A thumb catch keeps pruning shears shut in the holster. It turns on a 5.5 mm shoulder, under a 7.5 mm screw head and over a wave washer that presses with 50 N. From that axis, angles counted from the direction of the handles' tails, a 2 mm plate on the other lever offers a notch: an arc of 11.1 mm radius from 190.5° to 202°, whose lower face lies 0.5 mm below the catch's underside. The shut tool's spring loads the notch with about 115 N toward the axis. Swung off by 17°, the catch must meet a lug hollowed to 4 mm radius about a point 11.2 mm out at -52°. It has to work in a wet glove and stay where it is put. 50,000 a year.

The beak ends in an arc of 11.1 mm radius about the turning axis. It meets the notch face to face, and the 115 N passes through the shoulder without turning the catch. The beak starts at 189°, so it is clear of the notch after 13° of swing.

On the other side a round tail of 4 mm radius sits 11.2 mm out at -69°. After 17° it lies in the hollow of the lug and stops.

I stamp it from 1.5 mm C45, which fills the plate's notch to its upper face, then harden and blacken it. The 5.6 mm hole leaves 0.1 mm of play on the shoulder.

A wet glove needs something to push, so a pad 1.8 mm high is embossed 9.1 mm from the axis, with 45° walls that the strip can follow. At a friction of 0.15 the 50 N washer holds the catch with about 6 N at the pad: easy for a thumb, but enough against shaking. To free the catch, the hand must first squeeze the handles, which still give 2.5° past shut against a rubber buffer: that takes the 115 N off the notch. Left loaded, the beak and the shoulder rub too and add 0.15 × 115 N × (11.1 + 2.75) / 9.1 = 26 N at the pad, and the 32 N in all is too much for a thumb in a wet glove. The user's leaflet must say: squeeze, then push.

The part in FreeCAD (millimetres):

```python
"""Latch."""

import math

import FreeCAD as App
import Part
from FreeCAD import Vector


def polar(radius, angle, centre=(0, 0)):
    return centre[0] + radius * math.cos(math.radians(angle)), centre[1] + radius * math.sin(math.radians(angle))


latch_t = 1.5
latch_lobe_r = 4.6
beak_r = 11.1
beak_angles = (189, 199.5)
tail_at, tail_r, tail_angle = 11.2, 4, -69
lobe_sides, tail_sides, latch_throat = (19, 159), (-127, 19), polar(5.3, 186)
pad_at, pad_length, pad_width, pad_h = 9.1, 6.2, 2.2, 1.8
latch_hole = 5.6


def arc(centre, radius, start, end):
    return [Vector(*polar(radius, angle, centre)) for angle in (start, (start + end) / 2, end)]


def latch_plate():
    beak = arc((0, 0), beak_r, *beak_angles)
    tail = arc(polar(tail_at, tail_angle), tail_r, *tail_sides)
    lobe = arc((0, 0), latch_lobe_r, *lobe_sides)
    throat = Vector(*latch_throat)
    outline = [
        Part.Arc(*beak),
        Part.LineSegment(beak[2], tail[0]),
        Part.Arc(*tail),
        Part.LineSegment(tail[2], lobe[0]),
        Part.Arc(*lobe),
        Part.LineSegment(lobe[2], throat),
        Part.LineSegment(throat, beak[0]),
    ]
    wire = Part.Wire([curve.toShape() for curve in outline])
    plate = Part.Face(wire).extrude(Vector(0, 0, latch_t))
    for near, radius in ((beak[0], 0.5), (beak[2], 0.5), (throat, 1.5)):
        corner = near + Vector(0, 0, latch_t / 2)
        edge = min(plate.Edges, key=lambda e: e.CenterOfMass.distanceToPoint(corner))
        plate = plate.makeFillet(radius, [edge])
    return plate


def thumb_pad():
    """Slot with 45 degree sides, lying along the tail."""
    top_r = pad_width / 2
    base_r = top_r + pad_h
    end = (pad_length - pad_width) / 2
    z = Vector(0, 0, 1)
    profile = Part.makePolygon([
        Vector(-base_r, -end, 0),
        Vector(base_r, -end, 0),
        Vector(top_r, -end, pad_h),
        Vector(-top_r, -end, pad_h),
        Vector(-base_r, -end, 0),
    ])
    middle = Part.Face(profile).extrude(Vector(0, 2 * end, 0))
    half_cone = Part.makeCone(base_r, top_r, pad_h, Vector(0, end, 0), z, 180)
    slot = middle.multiFuse([half_cone, half_cone.rotated(Vector(), z, 180)]).removeSplitter()
    slot = slot.rotated(Vector(), z, tail_angle + 90)
    return slot.translated(Vector(*polar(pad_at, tail_angle))).Solids[0]


# the embossed thumb pad
pad = thumb_pad()
pad_top = max(pad.Faces, key=lambda f: f.CenterOfMass.z)
emboss = pad.makeFillet(0.7, pad_top.Edges)

latch = latch_plate().fuse(emboss.translated(Vector(0, 0, latch_t)))
latch = latch.cut(pad)
latch = latch.cut(Part.makeCylinder(latch_hole / 2, latch_t))

result = latch.removeSplitter()
Part.show(result)
```
